A hood is needed to shelter the camera and board of a quadcopter that crashes often; it must go on and off by hand, without tools, yet hold against a 40 N pull. Take the centre of its underside as datum, nose toward -y: four M2 threaded posts, 18 mm out at front, rear and sides, reach 7 mm up. A 19 x 19 mm camera, up to 12 mm deep, goes in from below, hangs on M2 side screws at y -1, z 12.5, and tilts 15 to 50 degrees up with a 12 mm lens that reaches 15 mm from those screws. Two 3 mm aerial tubes start at x ±6.4, y 14.4, z 12.7, lean back 45 degrees, splay 13 degrees outward and are fed from inside. Propeller discs come within 36.5 mm of the centre on the diagonals. The run is 500 a year, and the shop's printers take only rigid plastics.

A soft hood can grip the threads themselves, so I choose TPU, 95 Shore A. It can't be printed here, so it is moulded upright with an open underside, and stripped off the core while it flexes.

The post holes are 1.6 mm, the M2 core size, with 2.4 mm mouths. Front and rear holes are blind and set the height; the side posts emerge through two wings, which are cored from below. I estimate at least 49 N of grip, to be tested.

Flat cheeks, 19.4 mm apart at the screws, guide the camera up and are drawn in on it. The lens window is 12.3 mm wide and faces 38 degrees up; above 45 degrees of tilt the lens pushes its soft brow.

The tube sockets have a 2.8 mm bore, 6 mm deep, so they stretch over the tubes, and a 2 mm way leads in from the hollow. Sockets and camera holes lie across the mould's opening, so they are drilled afterwards in a jig.

CAD program (CadQuery, mm):

```python
"""Canopy. A soft hollow hood, open below, that is pushed onto the four posts."""

import math
import cadquery as cq

post_pattern = 25.5  # standard 25.5 x 25.5 M2 all-in-one board, turned 45 degrees
m2_hole = 2.2
lead_in = 0.3  # on the side that a screw or tube enters
post_radius = post_pattern / math.sqrt(2)
post_reach = 7  # how far the posts stand above the canopy's underside
skin_rows = [
    (0, -21.6, 3, -4.5, 12.6, 10.3, 3.5, 16.4),
    (6, -21.6, 4.3, -7.7, 12.7, 11, 6.5, 15.3),
    (11.5, -20.2, 5.9, -9.9, 12.6, 11.8, 9, 14.6),
    (16.5, -17.2, 6.2, -8.5, 12, 11.2, 8.3, 14.4),
    (21.5, -14.1, 5.8, -7, 11.4, 7.8, 6, 14.2),
    (24.2, -12, 5, -5.4, 10.7, 4.5, 3.3, 14.1),
    (26.1, -9.9, 4, -3.6, 8.3, 4, 1.8, 14),
    (27.7, -7, 2.7, -1.5, 5.3, 4.6, 1.1, 13.9),
    (29.4, -0.7, 1.5, 2.8, 3.1, 7.6, 0.8, 13.8),
    (31.1, 6, 0.9, 8.2, 1.6, 11, 0.5, 13.7),
    (32.6, 12, 0.3, 12.5, 0.5, 13.2, 0.3, 13.6),
]
room_rows = [  # square at the camera's corners; leaves a wall of 0.85 to 3, a solid chin and a solid fin
    (-1, -15.9, 4.7, -3.6, 11.2, 9.5, 2.5, 15.1),
    (6, -15.7, 6.5, -7.4, 11.5, 10.4, 5.8, 13.9),
    (11.5, -15.5, 7.4, -9.7, 11.4, 11.2, 8.4, 13),
    (16.5, -15, 6, -8.2, 10.9, 10.7, 7.8, 12.7),
    (21.5, -12.5, 5, -6.6, 10.3, 7.2, 5.4, 12.4),
    (23.6, -10.8, 4.3, -5.3, 9.9, 4.3, 3, 12),
    (25.1, -9, 3.3, -3.7, 7.6, 3.2, 1.6, 11),
    (26.5, -5.8, 1.6, -2.2, 3.6, 2.6, 0.8, 8),
]
round_pull = 6  # how far a section is drawn into the corners of its octagon
nose_pull = 12  # further at the two corners of the flat nose
facet_front, facet_level, facet_radius = -20.6, 2, 45  # the shallow dome that flattens the chin
draft, cheek_draft = 1, 0.6  # degrees
rim_high, rim_corner = 1.5, 1.8  # the rim's corners are centred on the posts
rim_side = post_pattern + 2 * rim_corner
wing_high, wing_top_side = 13, 17
wing_pocket = [(0, 11.4, 15.8, 12), (7.5, 11.6, 12.6, 3)]  # z, inner x, outer x, length: cores each wing out from below
boss_d, boss_high = 5, 9  # the rear post bottoms in this, and the front one in the chin
grip_hole, grip_mouth = 1.6, 2.4  # the M2 core size: the soft canopy grips the 6g thread of all four posts
lens_width, lens_high = 12.3, 19.3
lens_brow, lens_sill = 5.5, 6  # corner radii
lens_centre, lens_tilt = (0, -13.2, 19.9), 38
lens_depth = 6  # of the cut, to each side of its centre
camera_width, camera_play = 19, 0.4  # its screws draw the soft cheeks in
camera_pivot = (-1, 12.5)  # y and z of the two M2 screws that clamp it, 15 to 50 degrees up
tube_bore = 2
tube_foot = (6.4, 14.4, 12.7)  # in the canopy
tube_lean, tube_splay = 45, 13
socket_d, socket_depth, socket_root = 5.6, 6, 5
socket_bore = 2.8  # the soft socket stretches over its tube


def section(z, front, nose, shoulder, half, hip, tail, rear):
    """A smooth level outline that touches the middle of each side of its octagon."""
    right = [cq.Vector(nose, front, z), cq.Vector(half, shoulder, z), cq.Vector(half, hip, z), cq.Vector(tail, rear, z)]
    corners = right + [cq.Vector(-p.x, p.y, z) for p in reversed(right)]
    points = []
    for k in range(4, 12):
        a, b, c = (corners[(k + i) % 8] for i in (-1, 0, 1))
        pull = nose_pull if b.y == front else round_pull
        points += [(a + b) / 2, (a + b * pull + c) / (pull + 2)]
    return cq.Wire.assembleEdges([cq.Edge.makeSpline(points, periodic=True, parameters=list(range(len(points) + 1)))])


def sections(rows, count):
    """Sections at even steps, on curves that pass through the rows and never overshoot them."""
    steps = [math.hypot(b[0] - a[0], b[1] - a[1], b[4] - a[4]) for a, b in zip(rows, rows[1:])]
    rates = [[(v - u) / h for u, v in zip(a, b)] for a, b, h in zip(rows, rows[1:], steps)]
    slopes = [rates[0], *([2 * p * q / (p + q) if p * q > 0 else 0 for p, q in zip(a, b)] for a, b in zip(rates, rates[1:])), rates[-1]]
    wires = []
    for i in range(count):
        s, k = i * sum(steps) / (count - 1), 0
        while k < len(steps) - 1 and s > steps[k]:
            s, k = s - steps[k], k + 1
        t, h = s / steps[k], steps[k]
        wires.append(section(*((1 + 2 * t) * (1 - t) ** 2 * a + t * (1 - t) ** 2 * h * p + t * t * (3 - 2 * t) * b + t * t * (t - 1) * h * q
                               for a, b, p, q in zip(rows[k], rows[k + 1], slopes[k], slopes[k + 1]))))
    return wires


def antenna_plane(side):
    """Origin at the foot of the right (1) or left (-1) tube in the canopy, z along the tube."""
    x, y, z = tube_foot
    return cq.Plane(
        cq.Location((side * x, y, z))
        * cq.Location((0, 0, 0), (1, 0, 0), -tube_lean)
        * cq.Location((0, 0, 0), (0, 1, 0), side * tube_splay)
    )


def drafted(width, high, angle):
    """A width, less the draft on both sides over a height."""
    return width - 2 * high * math.tan(math.radians(angle))


def canopy_outside():
    """The solid hood with its fin, on a square rim that is turned 45 degrees."""
    # hood and fin, with the facet on the chin
    hood = cq.Workplane(obj=cq.Solid.makeLoft(sections(skin_rows, 25)))
    dome = cq.Workplane("XY", origin=(0, facet_front + facet_radius, facet_level)).sphere(facet_radius)
    outside = hood.intersect(dome)
    # rim and wings
    levels = [
        cq.Sketch().rect(side, side, angle=45).vertices().fillet(rim_corner).moved(cq.Location((0, 0, z)))
        for z, side in ((0, rim_side), (rim_high, rim_side), (wing_high, wing_top_side))
    ]
    outside = outside.union(cq.Workplane("XY").placeSketch(*levels).loft(ruled=True))
    # boss for the rear post
    boss = (
        cq.Workplane("XY")
        .center(0, post_radius - boss_d / 2)
        .slot2D(2 * boss_d, boss_d, 90)
        .extrude(boss_high, taper=draft)
    )
    outside = outside.union(boss)
    # antenna sockets
    for side in (1, -1):
        socket = (
            cq.Workplane(antenna_plane(side))
            .workplane(offset=-socket_root)
            .circle(socket_d / 2)
            .extrude(socket_root + socket_depth, taper=draft)
        )
        outside = outside.union(socket)
    return outside


def canopy_room():
    """The hollow, between two flat cheeks that guide the camera up from the open underside."""
    low = drafted(camera_width + camera_play, -camera_width, cheek_draft) / 2
    high = drafted(camera_width + camera_play, camera_width, cheek_draft) / 2
    cheeks = (
        cq.Workplane("XZ", origin=(0, 0, camera_pivot[1]))
        .polyline([(-low, -camera_width), (low, -camera_width), (high, camera_width), (-high, camera_width)])
        .close()
        .extrude(2 * post_radius, both=True)
    )
    return cq.Workplane(obj=cq.Solid.makeLoft(sections(room_rows, 16))).intersect(cheeks)


def wing_pockets():
    levels = []
    for z, inner, outer, length in wing_pocket:
        a, b = length / 2, length / 2 - (outer - inner)
        level = cq.Sketch().polygon([(inner, -a), (outer, -b), (outer, b), (inner, a), (inner, -a)])
        levels.append(level.vertices().fillet(lead_in).moved(cq.Location((0, 0, z))))
    return cq.Workplane("XY").placeSketch(*levels).loft(ruled=True).mirror("YZ", union=True)


def lens_plane():
    """z looks out of the window."""
    tilt = math.radians(lens_tilt)
    return cq.Plane(lens_centre, (1, 0, 0), (0, -math.cos(tilt), math.sin(tilt)))


def lens_window():
    return (
        cq.Sketch()
        .rect(lens_width, lens_high)
        .vertices(">Y")
        .fillet(lens_brow)
        .reset()
        .vertices("<Y")
        .fillet(lens_sill)
        .reset()
    )


def post_holes():
    """From the underside up to the posts' tips: blind at front and rear, through the wings at the sides."""
    holes = cq.Workplane("XY").polarArray(post_radius, 0, 360, 4).circle(grip_hole / 2).extrude(post_reach)
    mouths = (
        cq.Workplane("XY")
        .polarArray(post_radius, 0, 360, 4)
        .circle(grip_mouth / 2)
        .extrude((grip_mouth - grip_hole) / 2, taper=45)
    )
    return holes.union(mouths)


def tube_seat():
    """The bore of a socket with its floor at z = 0, its lead-in, and the aerial's way in from the hollow."""
    bore, way = socket_bore / 2, tube_bore / 2
    return (
        cq.Workplane("XZ")
        .polyline([(0, -socket_root), (way, -socket_root), (way, 0), (bore, 0), (bore, socket_depth - lead_in),
                   (bore + lead_in, socket_depth), (0, socket_depth)])
        .close()
        .revolve(360, (0, 0), (0, 1))
    )


def camera_holes():
    return cq.Workplane("YZ").center(*camera_pivot).circle(m2_hole / 2).extrude(camera_width, both=True)


canopy = (
    canopy_outside()
    .cut(canopy_room())
    .cut(wing_pockets())
    .cut(cq.Workplane(lens_plane()).placeSketch(lens_window()).extrude(lens_depth, both=True))
    .cut(post_holes())
    .cut(camera_holes())
)
for side in (1, -1):
    canopy = canopy.cut(cq.Workplane(obj=tube_seat().val().moved(antenna_plane(side).location)))

result = canopy
```
